Under a laser welding head, spatter and reflected light come back up from the seam. This part catches them before they reach the head. Datum: the beam's axis.

- It hangs from two steel posts, Ø6, with M3 threads in their lower ends, at 15.5 mm to each side and 32 mm behind the beam.
- The focus is 67 mm below the part. The beam is about Ø10 where it passes through.
- The head above is 54 mm wide; the part must not stick out beyond that width, as the head works close to fixtures.
- It must cover at least 30 mm in front of the beam.
- Nothing may hang down toward the work except screw heads.
- It gets hot and dirty, and is replaced from below.
- 400 a year, plus spares.

Copper reflects most of the laser's light and spreads the heat of what it absorbs. Spatter also sticks to it less readily than to steel. A 1.2 mm sheet, laser-cut and bent, is cheap enough to replace.

The plate is 48 mm wide, inside the head's 54 mm, and 73 mm long: 35 mm in front of the beam and 38 mm behind. A Ø32 hole leaves 11 mm round the beam. Two Ø3.4 holes meet the posts, so two M3 screws from below free the part.

It is held at its rear end only, and the hole leaves just 8 mm of sheet on each side. Both long edges are therefore bent up into lips 7 mm high, which stiffen it along the overhang. They point to the head, so the underside stays flat.

CAD program (build123d, mm):

```python
"""Shield. The beam's axis is at x = 0, y = -75; +y is to the front, +z to the head, and the underside lies on z = 0."""

import math
from collections import namedtuple
from build123d import *

Holes = namedtuple("Holes", "kind side level points d depth through pitch place", defaults=(False, None, Location()))  # drill, ream, tap, spot; place: of a slanted face
Pocket = namedtuple("Pocket", "side level depth at w h r cored", defaults=(0,))  # cored: the hole that is cast in it
Facing = namedtuple("Facing", "side level at w h")  # takes the stock off a casting, down to level
LeadIn = namedtuple("LeadIn", "side level d depth at", defaults=((0, 0),))  # a cone in the mouth of a bore
WAY = {"+X": Vector(1, 0, 0), "-X": Vector(-1, 0, 0), "+Y": Vector(0, 1, 0), "-Y": Vector(0, -1, 0), "+Z": Vector(0, 0, 1), "-Z": Vector(0, 0, -1)}
UP = (Align.CENTER, Align.CENTER, Align.MIN)
DOWN = (Align.CENTER, Align.CENTER, Align.MAX)
CENTRE = (0, 0)
PITCH = {2: 0.4, 3: 0.5, 4: 0.7, 5: 0.8, 6: 1.0, 8: 1.25, 10: 1.5, 12: 1.75}
CLEAR = {2: 2.4, 3: 3.4, 4: 4.5, 5: 5.5, 6: 6.6, 8: 9, 10: 11, 12: 13.5, 16: 18}  # ISO 273, medium, but for M16, which has 0.5 more
TAP_ROOM = 2.5  # pitches drilled past a blind thread
LEAD_ANGLE = 30


def polar(r, angle, at=CENTRE):
    return at[0] + r * math.cos(math.radians(angle)), at[1] + r * math.sin(math.radians(angle))


def corners(u, v, at=CENTRE):
    """The two or four points at plus and minus u and v."""
    return sorted({(at[0] + i * u, at[1] + j * v) for i in (-1, 1) for j in (-1, 1)})


def spot(side, level, at=CENTRE):
    u, v = at
    return Vector({"X": (level, u, v), "Y": (u, level, v), "Z": (u, v, level)}[side[-1]])


def seat(side, level, at=CENTRE, turn=0):
    """The place of a piece whose z axis stands on that side."""
    return Plane(spot(side, level, at), x_dir=WAY["+Y" if "X" in side else "+X"], z_dir=WAY[side]).location * Rot(0, 0, turn)


STOCK = 2.5
BLOCK = 54
HALF = BLOCK / 2
OUTLET_Y = -75
HEAD_END = OUTLET_Y - HALF
HOLDER_T = 10
PIPE_AT = (0, HEAD_END - HOLDER_T / 2)
RODS = corners(15.5, 0, PIPE_AT)
SHIELD_T, SHIELD_W, SHIELD_Y0, SHIELD_Y1, SHIELD_LIP, SHIELD_HOLE = 1.2, 48, -113, -40, 7, 32


def level_plane(axis, level):
    return {"X": Plane.YZ.offset(level), "Y": Plane.XZ.offset(-level), "Z": Plane.XY.offset(level)}[axis[-1]]


def oblong(w, h, r, at=CENTRE):
    """The four corner circles of a rounded rectangle."""
    return [(at[0] + i * (w / 2 - r), at[1] + j * (h / 2 - r), r) for i, j in ((1, -1), (1, 1), (-1, 1), (-1, -1))]


def tangents(circles):
    """The straight lines from each circle (u, v, r) to the next, anticlockwise; r is negative in a hollow."""
    lines = []
    for (u0, v0, r0), (u1, v1, r1) in zip(circles, circles[1:] + circles[:1]):
        angle = math.degrees(math.atan2(v1 - v0, u1 - u0) - math.acos((r0 - r1) / math.hypot(u1 - u0, v1 - v0)))
        lines.append((polar(r0, angle, (u0, v0)), polar(r1, angle, (u1, v1))))
    return lines


def outline(circles, inset=0):
    """The face inside these circles and their tangents."""
    circles = [(u, v, r - inset) for u, v, r in circles]
    if len(circles) == 1:
        return Face(Wire.make_circle(circles[0][2], Plane(circles[0][:2])))
    lines, edges = tangents(circles), []
    for (a, b), (c, _) in zip(lines, lines[1:] + lines[:1]):
        edges += [Edge.make_line(a, b), Edge.make_tangent_arc(b, Vector(b) - Vector(a), c)]
    return Face(Wire(edges))


def prism(circles, axis, start, end, draft=0, edge=0, inset=0):
    """An outline drawn along an axis; it narrows by draft toward its end, whose edge is rounded."""
    way = WAY[("+" if end > start else "-") + axis]
    with BuildPart(mode=Mode.PRIVATE) as solid:
        if draft:
            narrower = inset + abs(end - start) * math.tan(math.radians(draft))
            loft([level_plane(axis, start) * outline(circles, inset), level_plane(axis, end) * outline(circles, narrower)], ruled=True)
        else:
            extrude(level_plane(axis, start) * outline(circles, inset), abs(end - start), dir=way)
        if edge:
            fillet(solid.faces().sort_by(Axis((0, 0, 0), way))[-1].edges(), edge)
    return solid.part


def pitch_of(holes):
    return holes.pitch or PITCH[holes.d]


def machine(*cuts):
    """Takes faces, pockets and holes out of the part that is being built."""
    for cut in cuts:
        axis, out = cut.side[1], sum(WAY[cut.side])
        if isinstance(cut, LeadIn):
            with Locations(seat(cut.side, cut.level - out * cut.depth, cut.at)):
                Cone(cut.d / 2 - 0.001, cut.d / 2 + (cut.depth + 0.6) * math.tan(math.radians(LEAD_ANGLE)), cut.depth + 0.6, align=UP, mode=Mode.SUBTRACT)
        elif isinstance(cut, Facing):
            add(prism(oblong(cut.w + 4, cut.h + 4, 1, cut.at), axis, cut.level, cut.level + out * (STOCK + 1)), mode=Mode.SUBTRACT)
        elif isinstance(cut, Pocket):
            circles = [(*cut.at, cut.r)] if cut.w == cut.h == 2 * cut.r else oblong(cut.w, cut.h, cut.r, cut.at)
            add(prism(circles, axis, cut.level + out * 0.5, cut.level - out * cut.depth), mode=Mode.SUBTRACT)
        else:
            with Locations(*[cut.place * seat(cut.side, cut.level, at) for at in cut.points]):
                Cylinder(cut.d / 2, cut.depth, align=DOWN, mode=Mode.SUBTRACT)
                if cut.kind == "tap" and not cut.through:
                    Cylinder((cut.d - pitch_of(cut)) / 2, cut.depth + TAP_ROOM * pitch_of(cut), align=DOWN, mode=Mode.SUBTRACT)


def folded(points, thickness, radius):
    """The section of a bent sheet; the points run anticlockwise along its outer face."""
    path = [Vector(p) for p in points]
    normals = [(b - a).normalized().rotate(Axis.Z, 90) * thickness for a, b in zip(path, path[1:])]
    inner = [p + n for p, n in zip(path, [normals[0], *(a + b for a, b in zip(normals, normals[1:])), normals[-1]])]
    face = Face(Wire.make_polygon(path + inner[::-1]))
    for bends, r in ((path[1:-1], radius + thickness), (inner[1:-1], radius))[::-1]:
        face = face.fillet_2d(r, [v for v in face.vertices() if any((Vector(v) - p).length < 0.01 for p in bends)])
    return face


edge = SHIELD_W / 2
with BuildPart() as shield:
    section = folded([(-edge, SHIELD_LIP), (-edge, 0), (edge, 0), (edge, SHIELD_LIP)], SHIELD_T, SHIELD_T)
    extrude(level_plane("Y", SHIELD_Y0) * section, SHIELD_Y1 - SHIELD_Y0, dir=(0, 1, 0))
    machine(Holes("drill", "+Z", SHIELD_T, [(0, OUTLET_Y)], SHIELD_HOLE, SHIELD_T), Holes("drill", "+Z", SHIELD_T, RODS, CLEAR[3], SHIELD_T))

result = shield.part
```
